At each end of a doll cradle, a low rail ties two posts together, carries three upright spindles and holds one edge of the bed's base. Heights are from the rail's underside, lengths from its middle.

- Posts: faces 216 mm apart, 26 mm wide. Each has one 8 mm bore, 18.5 deep, at height 10, on the rail's centre plane.
- Spindles: 7.9 mm across, at -56, 0 and 56 mm, lower ends at height 19.
- Base: 4 mm thick, loose, underside at height 11. Its edge reaches 4.5 mm past the rail's inner face, from -76 to 76 mm, and needs room to move in damp weather.
- Loads: 50 N down from the base; 90 N sideways on a spindle.
- Room: 26 mm thick, 35 mm high.
- Yearly need: 10,000.

The rail is laminated bamboo strip, 27 x 16 mm with edges rounded to 3 mm, sawn to 216 mm. It is wide enough for 8 mm sockets with 4 mm of wood on each side.

One glued 8 x 35 dowel joins each end to its post, half its length in the rail. A single dowel would let the rail turn; the glued spindles prevent that.

The base sits in a routed groove, 4.3 mm wide and 5 mm deep, which leaves 0.3 mm of play in thickness and 0.5 mm at the edge. Groove and dowel holes overlap in height, so the groove can't run through. It keeps its full depth over the middle 152 mm, then runs out on a 20 mm radius before it reaches the holes.

The sockets are 8 mm deep and end 3.7 mm above the groove.

The part in OpenSCAD (millimetres):

```openscad
// Lower end rail.

$fn = 96;

WIDTH = 268;
POST = 26;
RAIL_T = 16;
RAIL_H = 27;
RAIL_EASE = 3;
END_LENGTH = WIDTH - 2 * POST;
SOCKET_D = 8;
END_PITCH = 56;
END_COUNT = 3;
SOCKET_DEPTH = 8;
END_SOCKETS = [for (k = [0 : END_COUNT - 1]) (k - (END_COUNT - 1) / 2) * END_PITCH];
GROOVE_Z = 11;  // lower lip of the groove above the rail's underside
GROOVE_W = 4.3;
GROOVE_DEPTH = 5;
GROOVE_STOP = 32;  // an end rail's groove runs out before it reaches the dowels
RUN_OUT_R = 20;
RAIL_DOWEL_D = 8;  // one in each end of a lower end rail
RAIL_DOWEL_L = 35;
LOWER_DOWEL = 10;
LOWER_BORE = RAIL_DOWEL_L / 2;

eps = 0.01;

// A planed rail along X, its underside on z = 0. The groove for the base opens to +Y, at full depth for its length.
module strip(length, groove = 0) {
    difference() {
        rotate([90, 0, 90])
            linear_extrude(length, center = true)
                offset(r = RAIL_EASE)
                    offset(delta = -RAIL_EASE)
                        translate([-RAIL_T / 2, 0])
                            square([RAIL_T, RAIL_H]);

        if (groove > 0)
            translate([0, RAIL_T / 2 - GROOVE_DEPTH + RUN_OUT_R, GROOVE_Z])
                linear_extrude(GROOVE_W)
                    hull()
                        for (x = [-groove / 2, groove / 2])
                            translate([x, 0])
                                circle(r = RUN_OUT_R, $fn = 192);
    }
}

difference() {
    strip(END_LENGTH, groove = END_LENGTH - 2 * GROOVE_STOP);

    for (x = END_SOCKETS)
        translate([x, 0, RAIL_H - SOCKET_DEPTH])
            cylinder(d = SOCKET_D, h = SOCKET_DEPTH + eps);

    for (side = [1, -1])
        translate([side * (END_LENGTH / 2 - LOWER_BORE), 0, LOWER_DOWEL])
            rotate([0, side * 90, 0])
                cylinder(d = RAIL_DOWEL_D, h = LOWER_BORE + eps);
}
```
